- This wall closes the rear end of a long opening in a spray pan's floor, and takes the fixed end of the bellows that covers the drive below.
- Datum: the floor's upper face, the pan's midplane and the opening's rear edge.
- Two side walls of 2 mm sheet run up to the rear edge. Their outer faces lie 167 mm either side of the midplane, their tops at 50 mm.
- The bellows' cuff is an arch 380 mm wide with a band 20 mm wide. Its top is at 74 mm, and its legs end at 23 mm, outside the side walls. It must be backed everywhere.
- A frame inside the cuff has M4 threads 50 and 150 mm either side of the midplane, at 63 mm.
- Water runs rearward along both sides, between side wall and pan wall (248 mm from the midplane), to a drain 30 mm behind the rear edge.
- Slurry, daily hosing.
- 50 a year.

The plate has two outlines to satisfy: a wide one above for the bellows' cuff, and a narrow one at the floor, where water must get past to the drain.

- **Upper part:** 380 mm wide and 74 mm high, as the cuff. The frame can therefore press the whole band, legs included, against metal.
- **Lower corners:** they slant in from 380 mm at the legs' ends to 340 mm at the floor. That leaves 248 − 170 = 78 mm of floor open on each side; at full width it would be 58 mm.
- **Foot:** it stands 3 mm past each side wall's outer face, which gives the weld a ledge.
- **Holes:** four of 4.5 mm let M4 screws in from behind, into the cuff's frame.

It is laser cut from 2 mm 304 sheet, the thickness of the walls that it is welded to, and stays flat. It is passivated with the welded pan, since welding would spoil an earlier treatment.

The part in FreeCAD (millimetres):

```python
"""Coaming end.

x = 0 is the pan's midplane, y = 890 the opening's rear edge, z = 762 the floor's upper face; y points to the rear, z up.
"""

import FreeCAD as App
import Part
from FreeCAD import Vector

CLEARANCE = {3: 3.4, 4: 4.5, 5: 5.5, 6: 6.6, 8: 9, 10: 11, 16: 17.5}
BASE_Z = (70, 760)
BELLOWS_X = 190
BELLOWS_Z = (785, 836)
CUFF_T = 2
CUFF_W = 20
CUFF_HEM = 1
WET_T = 2
PAN_FLOOR = BASE_Z[1] + WET_T
COAMING_X = 165
COAMING_END_Y = 890


def mirrored(half):
    """A whole outline from its right half."""
    return half + [(-x, z) for x, z in reversed(half)]


profile = mirrored([(COAMING_X + 5, PAN_FLOOR), (BELLOWS_X, BELLOWS_Z[0]), (BELLOWS_X, BELLOWS_Z[1])])
points = [Vector(x, COAMING_END_Y, z) for x, z in profile]
end = Part.Face(Part.makePolygon(points + points[:1])).extrude(Vector(0, WET_T, 0))

# Upper corners
corners = [e for e in end.Edges if abs(e.Length - WET_T) < 1e-5 and abs(e.CenterOfMass.z - BELLOWS_Z[1]) < 1e-5]
end = end.makeFillet(3, corners)

# Clearance holes
holes = [
    Part.makeCylinder(
        CLEARANCE[4] / 2,
        WET_T + CUFF_T,
        Vector(x, COAMING_END_Y - CUFF_T, BELLOWS_Z[1] - CUFF_W / 2 - CUFF_HEM),
        Vector(0, 1, 0),
    )
    for x in (-150, -50, 50, 150)
]
end = end.cut(holes)

result = end
Part.show(result)
```
